This plate is the floor of a small robot car. Datum: middle of the axle, x along it, y rearward; the plate's underside is 22 mm above the ground.

Screwed to it:
- four M3 pillars, x ±37.5, y −20 and 55
- motor cradle, M3, x ±17, y −2 and 8
- caster, 2.2 mm screws, x ±12.6, y 48
- sensor bracket, 2.9 mm screws, x ±26, y −21.5, and one of 1.9 mm at −18.7, −21.5

Gear motors pass through its level outside x ±29, y −12 to 49; the cradle's cheeks do so outside x ±27, y 16 to 25. Two 3.6 mm pegs of the battery box slide in from the rear and stop at x ±17.5, y 54. A 9.8 × 5.7 plug drops through at 7.5, −19.5. Five 1.4 mm sensor wires rise through its level at x 27.7, y 34 to 41. Tyres begin at x ±53.

A leaning hand puts 13 N on each front pillar. Wiring below should stay visible. 10,000 a year.

This plate has only holes and notches to offer, so a flat sheet is enough. I cut it by laser from 3 mm clear acrylic, 86 × 86 mm; a hole can move without a new tool.

Each side has one open notch from y −13 to 49.6. It stops at x 28.4 beside the gearbox and steps in to 26.3 from y 14, where the cradle's cheek comes down; at +x the sensor wires rise behind it. The notch corners are rounded to 1 mm, because acrylic cracks from sharp inner corners.

The strip that carries a front pillar is 13 mm wide. With 13 N at 9.1 mm from the notch, it sees 118 / 19.5 = 6 MPa, far below what acrylic breaks at.

The two rear slots are 4.2 mm wide for the 3.6 mm pegs, with rounded mouths to lead them in. Their closed ends are the battery box's stop. The plug's slot is 11.5 × 6.5.

CAD program (OpenSCAD, mm):

```openscad
// Lower deck.

$fn = 96;

eps = 0.01;
SIDES = [1, -1];
M2_CLEAR = 2.4;
M25_CLEAR = 2.8;
M3_CLEAR = 3.4;
DECK_T = 3;
DECK_W = 86;
DECK_R = 2.5;
LOWER_FRONT = -26;
DECK_REAR = 60;
STANDOFF_X = 37.5;
STANDOFF_YS = [-20, 55];
STANDOFFS = [for (y = STANDOFF_YS, s = SIDES) [s * STANDOFF_X, y]];
NOTCH_FRONT = -13;
NOTCH_X = 28.4;
NOTCH_STEP = 14;
NOTCH_INNER = 26.3;
NOTCH_REAR = 49.6;
NOTCH_R = 1;
FRONT_SLOT = [7.5, -19.5];
FRONT_SLOT_SIZE = [11.5, 6.5];
CRADLE_SCREWS = [for (y = [-2, 8], s = SIDES) [s * 17, y]];
BOX_FRONT = -16;
DRAWER_PLAY = 0.3;
STOP_X = 17.5;
STOP_Y = 70;
STOP_D = 3.6;
STOP_MOUTH_R = 1.2;
CASTER_Y = 48;
CASTER_SCREW_X = 12.6;
UPRIGHT_AT = [26, -21.5];
WING_SCREW = [-18.7, -21.5];

module rounded_rectangle(size, r) {
    offset(r = r)
        square([size.x - 2 * r, size.y - 2 * r], center = true);
}

module holes(points, d) {
    for (p = points)
        translate(p)
            circle(d = d);
}

module notched_plate() {
    notch = [
        [NOTCH_X, NOTCH_FRONT], [DECK_W, NOTCH_FRONT],
        [DECK_W, NOTCH_REAR], [NOTCH_INNER, NOTCH_REAR],
        [NOTCH_INNER, NOTCH_STEP], [NOTCH_X, NOTCH_STEP]
    ];
    // round the inner corners, then the outer ones
    offset(r = -NOTCH_R) offset(delta = NOTCH_R)
        offset(r = NOTCH_R) offset(delta = -NOTCH_R)
            difference() {
                translate([0, (LOWER_FRONT + DECK_REAR) / 2])
                    rounded_rectangle([DECK_W, DECK_REAR - LOWER_FRONT], DECK_R);
                for (s = SIDES)
                    polygon([for (p = notch) [s * p.x, p.y]]);
            }
}

// slot open to the rear edge, with a rounded mouth
module stop_notch() {
    r = STOP_D / 2 + DRAWER_PLAY;
    mouth = r + STOP_MOUTH_R;
    hull() {
        translate([0, BOX_FRONT + STOP_Y + DRAWER_PLAY])
            circle(r = r);
        translate([0, DECK_REAR + r])
            circle(r = r);
    }
    difference() {
        translate([-mouth, DECK_REAR - STOP_MOUTH_R])
            square([2 * mouth, STOP_MOUTH_R + eps]);
        for (s = SIDES)
            translate([s * mouth, DECK_REAR - STOP_MOUTH_R])
                circle(r = STOP_MOUTH_R);
    }
}

module lower_deck_plan() {
    difference() {
        notched_plate();
        for (s = SIDES)  // notches for the battery box's stop pegs
            translate([s * STOP_X, 0])
                stop_notch();
        holes(STANDOFFS, M3_CLEAR);
        holes(CRADLE_SCREWS, M3_CLEAR);
        holes([for (s = SIDES) [s * UPRIGHT_AT.x, UPRIGHT_AT.y]], M3_CLEAR);
        holes([for (s = SIDES) [s * CASTER_SCREW_X, CASTER_Y]], M25_CLEAR);
        holes([WING_SCREW], M2_CLEAR);
        translate(FRONT_SLOT)
            rounded_rectangle(FRONT_SLOT_SIZE, 1.5);
    }
}

linear_extrude(height = DECK_T)
    lower_deck_plan();
```
